In a small servo press, this part carries the ball nut's push forward to the tool.

Datum is the tool's axis at the part's underside; x points back to the guides. Sizes are in mm.
- Ball nut at x = 52: body 28 across, flange on top, four M5 screws on a 19 radius at 45 degrees.
- A load cell hangs below x = 0, on an M8 screw from above.
- Two 6 mm dowels rise from the tool at x = ±20. They must slide, so that the load cell takes all the force.
- The guided ram plate stands upright with its face at x = 82. Two M8 screws come through it.
- Peak force: 2,000 N, down at the nut and up at the tool.
- Twenty strokes a minute, indoors.
- 20 a year.

Nut and tool are 52 mm apart, so the peak force makes a couple of 2,000 x 0.052 = 104 N m, and the ram plate has to hold it. I use a solid block of C45, 110 x 48 x 30 mm, milled and nickel plated.

The weakest section is beside the nut's bore, where 48 - 28 = 20 mm of width is left: 104,000 / (20 x 30² / 6) = 35 N/mm². The nut's flange sits on top, so a pressing stroke pushes straight onto the block and not on the M5 screws.

The couple lifts the arm's tip, which tries to open the joint to the ram plate at its lower edge. The two M8 threads therefore lie low, 10 mm above the underside. With 20 mm to the upper edge, each screw takes 104,000 / 20 / 2 = 2,600 N. The dowel holes are reamed to 6.03 mm, so that they guide the tool sideways but carry no thrust.

The part in FreeCAD (millimetres):

```python
"""Press arm."""

import math
import FreeCAD as App
import Part
from FreeCAD import Vector

UP, DOWN = Vector(0, 0, 1), Vector(0, 0, -1)
LEFT = Vector(-1, 0, 0)
ORIGIN = [(0, 0, 0)]
PITCH = {3: 0.5, 4: 0.7, 5: 0.8, 6: 1, 8: 1.25, 10: 1.5, 12: 1.75, 16: 2}
CLEAR = {3: 3.4, 4: 4.5, 5: 5.5, 6: 6.6, 8: 9, 10: 11, 12: 13.5, 16: 17}
GUIDE_H = 28
COLUMN_X = 122
TOOL_DOWELS = [(-20, 0), (20, 0)]
TOOL_GUIDE = 6.03
SCREW_X = 52
NUT_BOLT_R = 19
RAM_T = 12
ARM_Z = 1135
ARM_T = 30
RAM_X = COLUMN_X - GUIDE_H - RAM_T
ARM_SCREWS = (-14, 14)
ARM_SCREW_Z = ARM_Z + 10


def ring(radius, count, z=0, start=0, about=(0, 0)):
    turns = [math.radians(start + 360 * k / count) for k in range(count)]
    return [(about[0] + radius * math.cos(a), about[1] + radius * math.sin(a), z) for a in turns]


def level(points, z):
    return [(p[0], p[1], z) for p in points]


def drill(d, depth, points=ORIGIN, way=DOWN):
    """Plain holes; at a thread's diameter, holes that are tapped right through."""
    return [Part.makeCylinder(d / 2, depth, Vector(*p), way) for p in points]


def tap(m, depth, points=ORIGIN, way=DOWN):
    """Blind tapped holes, drilled three pitches deeper than the thread."""
    return drill(m, depth, points, way) + drill(
        round(m - PITCH[m], 1), depth + math.ceil(3 * PITCH[m]), points, way
    )


part = Part.makeBox(RAM_X + 28, 48, ARM_T, Vector(-28, -24, 0))
holes = drill(TOOL_GUIDE, ARM_T, level(TOOL_DOWELS, 0), UP)  # reamed
holes += drill(28, ARM_T, [(SCREW_X, 0, 0)], UP)  # ball nut 1605
holes += drill(CLEAR[8], ARM_T, way=UP)
holes += tap(5, 8, ring(NUT_BOLT_R, 4, ARM_T, 45, (SCREW_X, 0)))
holes += tap(8, 10, [(RAM_X, y, ARM_SCREW_Z - ARM_Z) for y in ARM_SCREWS], LEFT)
for hole in holes:
    part = part.cut(hole)

result = part.removeSplitter()
Part.show(result)
```
